- Encloses a light beam between two lens blocks in a fluorescence instrument, so that stray light neither leaves nor enters.
- Each block has a round socket, 30.2 mm across and 3 mm deep. The sockets face each other on one axis, and their floors are 184 mm apart.
- The beam is up to 22 mm wide.
- One block stands beside a 150 W lamp; the tube may get 50 K warmer than the plate that holds the blocks.
- The tube is put between the blocks before they are screwed down, and carries no load.
- Yearly need: 1,000.

The sockets locate the tube, so it needs no fastening or machined ends. Stock drawn aluminium tube, 30 mm outside with a 1.5 mm wall, fits them with 0.2 mm of play. Extruded tube won't do, as its outside may be about 0.3 mm over size. Its 27 mm bore stays 2.5 mm clear of the beam all round.

It is sawn to 183.6 mm, which leaves 0.4 mm between the socket floors. If the tube runs 50 K warmer than the plate, it grows by 184 x 0.000023 x 50 = 0.2 mm, so it can't push the blocks apart. Even pushed fully to one side, it stays 2.6 mm deep in the other socket.

The tube is anodised black inside and out, to absorb light that strays onto its wall.

CAD program (build123d, mm):

```python
"""Beam tube."""

from math import radians, tan
from build123d import *

CELL_Y = -145
LAMP_Y = 145
BLOCK_T = 14
TUBE_D = 30
TUBE_WALL = 1.5
TUBE_SEAT = 3
SHUTTER_L = 112
HOUSE = 50
CONDENSER_Y, FOCUSER_Y = LAMP_Y - HOUSE / 2 - 1, CELL_Y + SHUTTER_L / 2 + 2
TUBE_L = CONDENSER_Y - FOCUSER_Y - 2 * (BLOCK_T - TUBE_SEAT) - 0.4
CENTRE = [(0, 0)]
CUT = Mode.SUBTRACT


def boss(d, z0, z1, at=CENTRE, on=Plane.XY, taper=0, mode=Mode.ADD):
    """Circles of d at z0, drawn to z1."""
    length, feet = abs(z1 - z0), [Plane(on.from_local_coords((x, y, z0)), on.x_dir, on.z_dir * (z1 - z0)) for x, y in at]
    add([Solid.make_cone(d / 2, d / 2 - length * tan(radians(taper)), length, foot) if taper else Solid.make_cylinder(d / 2, length, foot) for foot in feet], mode=mode)


def hole(d, z0, z1, at=CENTRE, on=Plane.XY, taper=0):
    boss(d, z0, z1, at, on, taper, CUT)


with BuildPart() as p:
    boss(TUBE_D, 0, TUBE_L)
    hole(TUBE_D - 2 * TUBE_WALL, 0, TUBE_L)

result = p.part
```
